- On a spindle that turns at up to 1,800 rpm, the inner rings of two 6206 bearings must be kept apart.
- From the front ring's rear face to the rear ring's front face: 38 mm.
- A shaft nut, M30 x 1.5, clamps both rings and what lies between them against a shoulder.
- The shaft measures 30.01 mm at the bearing seats, which run 3 mm into the gap from either side, and 29.4 mm between them. The part is slid on from the rear, over the rear seat.
- Inner rings are 40.2 mm across. The standing outer rings begin at 40.8 mm and mustn't be touched.
- A wave washer preloads the front outer ring and takes up small errors in length.
- The spindle runs beside a wafer bowl, so imbalance counts. Damp air, no rust.
- Quantity: 200 a year.

All the nut's force passes through this part, so it is a plain thick tube with square ends, turned from 304, which won't rust in damp air.

- **Length:** 38 mm. The wave washer evens out small errors, so no piece needs matching to its housing. The ends must be parallel, though, or the nut would bend the shaft.
- **Outside:** 38 mm, which leaves (40.8 - 38) / 2 = 1.4 mm to the standing outer rings.
- **Bore:** 30.2 mm. It slides over the 30.01 mm seat, and the seats' ends then centre it within 0.1 mm. Its 125 g would at worst pull with 0.125 × 188.5² × 0.0001 = 0.4 N at 1,800 rpm.
- **Wall:** 3.9 mm, so it bears on most of each ring's face.
- **Edges:** 0.5 mm chamfers inside and out, so that no burr keeps it off the rings.

The part in OpenSCAD (millimetres):

```openscad
// Bearing spacer.

$fn = 96;

JOURNAL = 30;
BEARING_W = 16;
BEARING_D = [376, 430];

OUTER_D = 38;
CHAMFER = 0.5;

// Tube from z0 up to z1, with all four rims chamfered by c
module spacer(d_out, d_in, z0, z1, c) {
    ro = d_out / 2;
    ri = d_in / 2;
    rotate_extrude()
        polygon([
            [ri + c, z0], [ro - c, z0],
            [ro, z0 + c], [ro, z1 - c],
            [ro - c, z1], [ri + c, z1],
            [ri, z1 - c], [ri, z0 + c]
        ]);
}

spacer(OUTER_D, JOURNAL + 0.2, BEARING_D[0] + BEARING_W - BEARING_D[1], 0, CHAMFER);
```
